Breakers sit on this insulating cover, three rows of two. Seven covers follow each other at 57.15 mm pitch.

Datum: centre of the middle row, z = 0 at the breakers' seat.

- Breakers: 19.05 a pole, from x = 17 to 93 on both sides. Their sides are relieved 1.5 deep over the first 32 mm, 11 high falling to 6.5. Their clips snap round a bar 8 wide at x = ±76.5.
- Connectors: top at z = 0, rows at y = 0 and ±19.05; pads 12.7 wide, tails to x = ±30 which the breakers' jaws grip from above. The outer rows' connectors must not lift when a breaker is pulled off; each has one leg down to a bar at x = -56 (upper row) or 56 (lower). The middle row's is screwed down at x = 0; head and washer stand 4.5 high.
- Below: supports at z = -4.3; 10-32 screws at x = ±105, y = 0; bars' tops at z = -24, to be held down. An insulating film 0.5 thick lies on the middle bar, out to x = ±34.
- Neighbouring rows are different phases at 208 V: 19.1 mm through air, 31.8 over surfaces. V-0.
- 28,000 a year.

Rows 19.05 mm apart need walls between them, and the only room is in the breakers' reliefs. Barriers inside the cover are 2.2 mm thick; those at its edges are 1.3 mm, so two covers and their 0.3 mm gap fill 2.9 of 3.0 mm. They stand 8.8 mm above the seat beside the tails and slope down with the relief. Between the columns they rise to 14 mm.

Flame-retardant glass-filled PBT, moulded, gives the V-0 rating and thin walls. The deck is 2.3 mm thick, with a window over each connector for the jaws.

Each clip rail is 8 mm wide at the deck's underside, which is the parting face. It narrows upward at 20 degrees as a lead-in and downward at 45 degrees as the catch, so the mould needs no slide.

An arch over each outer connector touches its pad with a 4 mm toe and holds it down. Legs under the deck press on the outer bars.

The part in CadQuery (millimetres):

```python
"""Bus cover. Seat for three rows of breakers, with both clip rails. The connectors come up through it, level with the seat, between phase barriers
that reach from the film into the breakers' reliefs. Origin: middle of the deck's underside."""

import math
import cadquery as cq

CLEAR_10 = 5.4
DRAFT = 1
FINE_DRAFT = 0.6
SHUT_OFF = 3
COVER_R = 0.6
PIN_DRAFT = 5
TRIM_T = 2
BOX_D = 146
BOX_T = 1.5
CLIP_T = 0.6
BACK_Z = -TRIM_T - CLIP_T - BOX_D
POLE = 19.05
FRONT_T = 1.5
FRONT_Z = -32
RAIL_H = 18
RAIL_Z = BACK_Z + BOX_T + RAIL_H
BRACKET_H = FRONT_Z - FRONT_T - RAIL_Z
MODULE, MODULE_PLAY, ROW_YS, BETWEEN_ROWS = 3 * POLE, 0.3, (POLE, 0, -POLE), (-POLE / 2, POLE / 2)
BREAKER_IN, BREAKER_L, BREAKER_H, BREAKER_PLAY, RELIEF_L = 17, 76, 56, 0.6, 32
SEAT_Z = BRACKET_H - BREAKER_H - BREAKER_PLAY
BAR_T = 3
BAR_PITCH = 56
BAR_Z = 12
BAR_TOP = BAR_Z + BAR_T
BAR_PLAY = 0.2
FILM_T = 0.5
PAD_W = 12.7
TAIL_X = 30
FOOT_SCREWS = [(-BAR_PITCH, POLE), (BAR_PITCH, -POLE)]  # in each module, under the bus cover
MODULE_HALF = 98
RIB = 1.8
RIM_T = 3
BASE_EAR = (14, 8, 2)
MODULE_SCREW_X = MODULE_HALF + 7
SEAT_PAD, SEAT_PAD_R, SEAT_PAD_PITCH = (12, 3.5, 2), 1.2, 18  # a rest under each breaker, level with the ribs; it locates nothing
DECK_T, DECK_TOP = 2.3, SEAT_Z - SEAT_PAD[2]
DECK_Z = DECK_TOP - DECK_T
VENTS, VENT_L, LEG_VENT = ((40.5, 47.5), (65, BREAKER_IN + BREAKER_L)), 15.3, (44.5, 12)
CLIP_RAIL_X, CLIP_RAIL_W = 76.5, 8  # the breakers' mounting clips reach through the outer vents and snap round it
CLIP_LEAD, CLIP_CATCH = 20, 1  # the angle of its lead-in, and its undercut on each side, at 45 degrees
CLIP_GROOVE = (2.4, 1.6, 3)  # cores the rail out: mouth, floor, depth
BARRIER_HALF, EDGE_BARRIER_HALF, BARRIER_T, EDGE_BARRIER_T = 52, 50, 2.2, 1.3
FIN = (BREAKER_IN + RELIEF_L - 1, 1, 30, 8.8)  # in the breakers' reliefs
CREST = (BREAKER_IN - 1, 12, 14, 14)  # between the two columns, beside the screw heads
TAIL_GAP = 1  # between a tail's end and the deck
KEEPER_T, KEEPER_H, KEEPER_GAP, KEEPER_TOE = 3, 6.5, 1.5, 4  # an arch holds each outer connector down by the middle of its pad
CELL_HALF, JOIST_H, HOLD_DOWN_W = 34, 8, 16  # under the deck: a cell round each connector, joists from rim to rim, and legs on the outer bars


def both_sides(half):
    """A symmetric outline from its right half."""
    return [(-x, z) for x, z in reversed(half)] + list(half)


def wall(x0, x1, y0, y1, top, draft=DRAFT, z=0):
    """A moulded wall or pocket that has its full size at z and narrows over the height top, up or down."""
    return (
        cq.Workplane("XY", origin=((x0 + x1) / 2, (y0 + y1) / 2, z))
        .rect(abs(x1 - x0), abs(y1 - y0))
        .extrude(top, taper=draft)
    )


def rib_across(y, x0, x1, top, t=RIB, draft=DRAFT):
    return wall(x0, x1, y - t / 2, y + t / 2, top, draft)


def rib_along(x, y0, y1, top, t=RIB, draft=DRAFT):
    return wall(x - t / 2, x + t / 2, y0, y1, top, draft)


def sloped_ends(shape, z):
    """The upper corners to cut off the cross walls that stand on z."""
    half, shoulder, crest_half, crest = shape
    rise = (crest - shoulder) / (half - crest_half)
    low, high = (half + 1, z + shoulder - rise), (crest_half - 1, z + crest + rise)
    corner = cq.Workplane("XZ").polyline([low, high, (low[0], high[1])]).close().extrude(MODULE, both=True)
    return corner.union(corner.mirror("YZ"))


def pair(x, y):
    return [(-x, y), (x, y)]


def eared_plate(half, y0, y1, ear_y, t, draft=DRAFT):
    reach, ear_half, r = BASE_EAR
    ears = cq.Sketch().rect(2 * (half + reach), 2 * ear_half).vertices().fillet(r).reset()
    return wall(-half, half, y0, y1, t, draft).union(
        cq.Workplane("XY", origin=(0, ear_y, 0)).placeSketch(ears).extrude(t, taper=draft)
    )


def deck_openings(top):
    """A window over each connector for the breakers' jaws, vents over the outer bars and round the clip rails, and the screw holes.
    All have their nominal size at the deck's underside and widen toward the top."""
    openings = cq.Sketch()
    for x, leg_row in FOOT_SCREWS:
        s = math.copysign(1, x)
        for k, (x0, x1) in enumerate(VENTS):
            rows = [(s * (x0 + x1) / 2, y) for y in ROW_YS if k or y != leg_row]
            openings = openings.push(rows).rect(x1 - x0, VENT_L).reset()
        openings = openings.push([(s * LEG_VENT[0] / 2, leg_row)]).rect(*LEG_VENT).reset()
    openings = openings.push([(0, y) for y in ROW_YS]).rect(2 * (TAIL_X + TAIL_GAP), VENT_L).reset()
    openings = openings.clean().vertices().fillet(COVER_R).reset()

    grow = top * math.tan(math.radians(DRAFT))
    tools = []
    for face in openings:
        wire = face.outerWire()
        wide = wire.offset2D(grow, "intersection")[0].moved(cq.Location((0, 0, top)))
        tools.append(cq.Solid.makeLoft([wire, wide]))
    for x, y in pair(MODULE_SCREW_X, 0):
        tools.append(cq.Solid.makeCone(CLEAR_10 / 2, CLEAR_10 / 2 + grow, top, cq.Vector(x, y, 0)))
    return cq.Compound.makeCompound(tools)


def clip_rail(x, reach):
    """Level with the seat, and widest on the parting face, so that the mould needs no slide."""
    half, top, (mouth, floor, deep) = CLIP_RAIL_W / 2, SEAT_Z - DECK_Z, CLIP_GROOVE
    side = [(half - CLIP_CATCH, -CLIP_CATCH), (half, 0), (half - top * math.tan(math.radians(CLIP_LEAD)), top), (mouth / 2, top), (floor / 2, top - deep)]
    return cq.Workplane("XZ", origin=(x, 0, 0)).polyline(both_sides(side)).close().extrude(reach, both=True)


def keeper_arch(y):
    """The room under a keeper. It touches its pad with a toe only, which lengthens the creepage."""
    seat = SEAT_Z - DECK_Z
    room = wall(-KEEPER_T, KEEPER_T, y - PAD_W / 2 - TAIL_GAP, y + PAD_W / 2 + TAIL_GAP, seat + KEEPER_GAP, SHUT_OFF)
    toe = wall(-PAD_W, PAD_W, y - KEEPER_TOE / 2, y + KEEPER_TOE / 2, -KEEPER_GAP, PIN_DRAFT, seat + KEEPER_GAP)
    return room.cut(toe)


half, joist, film = (MODULE - MODULE_PLAY) / 2, MODULE_HALF - RIM_T + BAR_PLAY, BAR_TOP + FILM_T - DECK_Z
edge, seat = half - EDGE_BARRIER_T / 2, SEAT_Z - DECK_Z
walls = [*((y, BARRIER_T, BARRIER_HALF) for y in BETWEEN_ROWS), *((s * edge, EDGE_BARRIER_T, EDGE_BARRIER_HALF) for s in (-1, 1))]

cover = eared_plate(MODULE_HALF, -half, half, 0, DECK_T, FINE_DRAFT)
for shape in (CREST, FIN):
    for y, t, _ in walls:
        cover = cover.union(rib_across(y, -shape[0], shape[0], seat + shape[3], t, FINE_DRAFT))
    cover = cover.cut(sloped_ends(shape, seat))
for y, t, reach in walls:
    for x0, x1, z in ((-reach, reach, seat), *((s * VENTS[1][0], s * MODULE_HALF, seat) for s in (-1, 1)),
                      (-joist, joist, -JOIST_H), (-CELL_HALF, CELL_HALF, film)):
        cover = cover.union(rib_across(y, x0, x1, z, t, FINE_DRAFT))
for x, leg_row in FOOT_SCREWS:
    cover = cover.union(
        rib_along(math.copysign(CELL_HALF - RIB / 2, x), leg_row / 2, math.copysign(edge, -leg_row), film, RIB, FINE_DRAFT)
    )
    for y in BETWEEN_ROWS:
        cover = cover.union(
            rib_across(y, x - HOLD_DOWN_W / 2, x + HOLD_DOWN_W / 2, BAR_TOP - DECK_Z, BARRIER_T, FINE_DRAFT)
        )

pads = (
    cq.Sketch()
    .rarray(2 * BAR_PITCH, SEAT_PAD_PITCH, 2, 3)
    .rect(*SEAT_PAD[:2])
    .reset()
    .vertices()
    .fillet(SEAT_PAD_R)
    .reset()
)
cover = cover.union(
    cq.Workplane("XY", origin=(0, 0, DECK_T)).placeSketch(pads).extrude(seat - DECK_T, taper=PIN_DRAFT)
)

# the roots of the walls and pads on both faces of the deck, inside its outer edges
root_x, root_y = joist - COVER_R, half - 0.1
under, over = (
    cq.selectors.BoxSelector((-root_x, -root_y, z - 0.01), (root_x, root_y, z + 0.01)) for z in (0, DECK_T)
)
cover = cover.edges(under + over).fillet(COVER_R)

cover = cover.cut(deck_openings(DECK_T + COVER_R))
for x, _ in pair(CLIP_RAIL_X, 0):
    cover = cover.union(clip_rail(x, edge))
for s in (-1, 1):
    cover = cover.union(rib_along(0, s * POLE / 2, s * edge, seat + KEEPER_H, KEEPER_T))
for _, y in FOOT_SCREWS:
    cover = cover.cut(keeper_arch(y))

result = cover
```
